The fixed half of a drone's outer-rotor motor holds stator and bearings on the arm's mount. 1,200 are needed a year.

Datum: the mount's top face and the rotor's axis, z up.

- The mount is 84 mm across, with a 30 mm pilot bore. Four M4 screws come up through it on a 44 mm circle, at 45° to x.
- Three motor leads pass 4.5 mm holes at x = −24, y = 2.5, 10 and 17.5 mm.
- The stator's bore is 34 mm, with a flat 15.5 mm from the axis on +x. It sits from z = 9.5 to 32.5. Its winding hangs down to 7.5, and reaches out to a radius of about 38 mm.
- The rotor's rim turns from z = 9 upward, at a radius of 42 to 43 mm.
- Two bearings, 12 × 24 × 6 mm, start at z = 0 and 26.5. A circlip on the shaft lies under the lower one.
- Peak load is 136 N upward and 5 N m.
- The stator's heat leaves through this part.

Nearly every surface is round and must run true to one axis, so the base is turned from 6061-T6, which also conducts the stator's heat to the mount. The flat and the holes follow.

A 29.96 mm spigot centres it in the mount. The flange is 84 mm across and 8 mm thick, 1 mm below the rotor's rim. A ring 2 mm deep is turned into its top, because the winding hangs lower than the flange's face.

The central tube is 33.96 mm outside for the bonded stator. A flat on it keys the stator and brings its leads over their holes.

Both bearing seats are 23.99 mm, for a light press. Between them a 21 mm bore leaves a lip. The propeller pulls the shaft up, the circlip lifts the lower bearing, and the lip stops it. The wall round the upper bearing is 5 mm, and 3.5 mm at the flat; the lower bearing sits inside the flange.

The part in CadQuery (millimetres):

```python
"""Motor base. z = 0 is the spigot's lower end, 3 mm below the mount's top face."""

import cadquery as cq

LEAD_IN = 0.5
POD_D = 84
POD_TOP = 3
PILOT_D = 30
MOTOR_PCD = 44
PHASE_X = -24
PHASE_HOLE = 4.5
ESC_TERMINALS = [-12.5 + 7.5 * k for k in range(5)]
BASE_THICK = 8
STATOR_BORE = 34
STATOR_Z = 12.5
STATOR_STACK = 23
STATOR_FLAT, COIL_ROOM_D, COIL_ROOM = 15.5, 81, 2  # the flat brings the leads over their holes
BEARING_D = 24
BEARING_WIDTH = 6
BEARING_LIP_D = 21
BEARING_SEAT = BEARING_D - 0.01
BEARING_Z = (POD_TOP, STATOR_Z + STATOR_STACK - BEARING_WIDTH)

PHASE_HOLES = [(PHASE_X, y) for y in ESC_TERMINALS[2:]]
BASE_TOP, TUBE_TOP, STATOR_SHOULDER = POD_TOP + BASE_THICK, STATOR_Z + STATOR_STACK, STATOR_BORE / 2 + 1.5
BASE_UNDER = [
    (PILOT_D / 2 - 0.02 - LEAD_IN, 0),
    (PILOT_D / 2 - 0.02, LEAD_IN),
    (PILOT_D / 2 - 0.02, POD_TOP),
    (POD_D / 2 - LEAD_IN, POD_TOP),
    (POD_D / 2, POD_TOP + LEAD_IN),
]
BASE_OVER = [
    (STATOR_BORE / 2 - 0.02 - LEAD_IN, TUBE_TOP),
    (STATOR_BORE / 2 - 0.02, TUBE_TOP - LEAD_IN),
    (STATOR_BORE / 2 - 0.02, STATOR_Z),
    (STATOR_SHOULDER, STATOR_Z),
    (STATOR_SHOULDER, BASE_TOP - COIL_ROOM),
    (COIL_ROOM_D / 2, BASE_TOP - COIL_ROOM),
    (COIL_ROOM_D / 2, BASE_TOP),
    (POD_D / 2 - LEAD_IN, BASE_TOP),
    (POD_D / 2, BASE_TOP - LEAD_IN),
]
BEARING_BORE = [
    (BEARING_SEAT / 2 + LEAD_IN, TUBE_TOP),
    (BEARING_SEAT / 2, TUBE_TOP - LEAD_IN),
    (BEARING_SEAT / 2, BEARING_Z[1]),
    (BEARING_LIP_D / 2, BEARING_Z[1]),
    (BEARING_LIP_D / 2, BEARING_Z[0] + BEARING_WIDTH),
    (BEARING_SEAT / 2, BEARING_Z[0] + BEARING_WIDTH),
    (BEARING_SEAT / 2, LEAD_IN),
    (BEARING_SEAT / 2 + LEAD_IN, 0),
]

base = (
    cq.Workplane("XZ")
    .polyline(BASE_UNDER + BASE_OVER[::-1] + BEARING_BORE)
    .close()
    .revolve(360, (0, 0, 0), (0, 1, 0))
)

stator_flat = cq.Workplane("XY", origin=(STATOR_FLAT - 0.02, 0, STATOR_Z)).box(
    STATOR_BORE, 2 * STATOR_BORE, STATOR_STACK, centered=(False, True, False)
)
phase_holes = (
    cq.Workplane("XY", origin=(0, 0, POD_TOP))
    .pushPoints(PHASE_HOLES)
    .circle(PHASE_HOLE / 2)
    .extrude(BASE_THICK)
)
motor_screws = (
    cq.Workplane("XY", origin=(0, 0, POD_TOP))
    .polarArray(MOTOR_PCD / 2, 45, 360, 4)
    .circle(4 / 2)
    .extrude(BASE_THICK)
)

result = base.cut(stator_flat).cut(phase_holes).cut(motor_screws)
```
